Our stacker's forks are bent from 5 mm sheet, with a 12 mm rib inside each flange. Away from the root that is enough: the fork is good for 2 kN·m as it stands. At the root it isn't, and I want reinforcement there, two pieces to a fork, four a truck, 1,200 a year.

Each fork carries 6.9 kN, spread evenly over 1,200 mm from the root, which makes 4.1 kN·m where it meets a thick steel cross bar. The sheet's top is 180 wide and flat inside to 75 either side of its middle. The ribs' inner faces are at 73, and their upper edges lie 10 below the sheet. When the fork is down, a leg passes 15 below the sheet. Leave the middle 40 mm open.

How long must it be? The moment at a distance x from the root is that of the load beyond it, and falls to 2 kN·m at about 365 mm. I make the piece 420, so it has some 55 mm to run out before the fork is on its own.

It is a 10 mm S355 plate, laser-cut, lying flat under the sheet. Ten millimetres fills the height down to the rib, so the plate touches both and is welded to both, and the leg still passes 5 below. At the root it is 50 wide, from 25 to 75 off the fork's middle, and its end is butt-welded to the cross bar to take a share of the pull.

The inner edge tapers at 3 degrees, down to 28 mm at the far end, and the corners there are rounded by 10. That sheds 44% of the section on the way, but the last 28 by 10 still stops at a step, under a sheet half as thick. The moment there is 1.7 kN·m, which the fork bears alone; the weld across that end is the place to look for cracks. Turned over, the same plate fits the other side.

The part in build123d (millimetres):

```python
"""Fork doubler. Lies under a fork's top and on a rib, welded all round; it is butt-welded to the low bar, and takes its share of the root's tension there"""

import math
from build123d import *

FORK_W = 180
FORK_T = 5
FORK_R = 10
DOUBLER_T, DOUBLER_W, DOUBLER_L, DOUBLER_TAPER = 10, 50, 420, 3  # two to a fork; the taper is in degrees
DOUBLER_OUT = FORK_W / 2 - FORK_T - FORK_R  # from the fork's middle


def tan(degrees):
    return math.tan(math.radians(degrees))


def outline(*points, mode=Mode.ADD):
    """A polygon, in either sense; a point's third number rounds that corner."""
    flat = [p[:2] for p in points]
    area = sum(a[0] * b[1] - b[0] * a[1] for a, b in zip(flat, flat[1:] + flat[:1]))
    with BuildSketch() as shape:
        Polygon(*(flat if area > 0 else flat[::-1]), align=None)
        for u, v, radius in (p for p in points if len(p) == 3):
            fillet(shape.vertices().sort_by_distance((u, v, 0))[0], radius)
    add(shape.sketch, mode=mode)


inner = DOUBLER_OUT - DOUBLER_W
with BuildPart() as doubler:
    with BuildSketch():
        outline((0, inner), (0, DOUBLER_OUT), (-DOUBLER_L, DOUBLER_OUT, 10), (-DOUBLER_L, inner + DOUBLER_L * tan(DOUBLER_TAPER), 10))
    extrude(amount=DOUBLER_T)

result = doubler.part
```
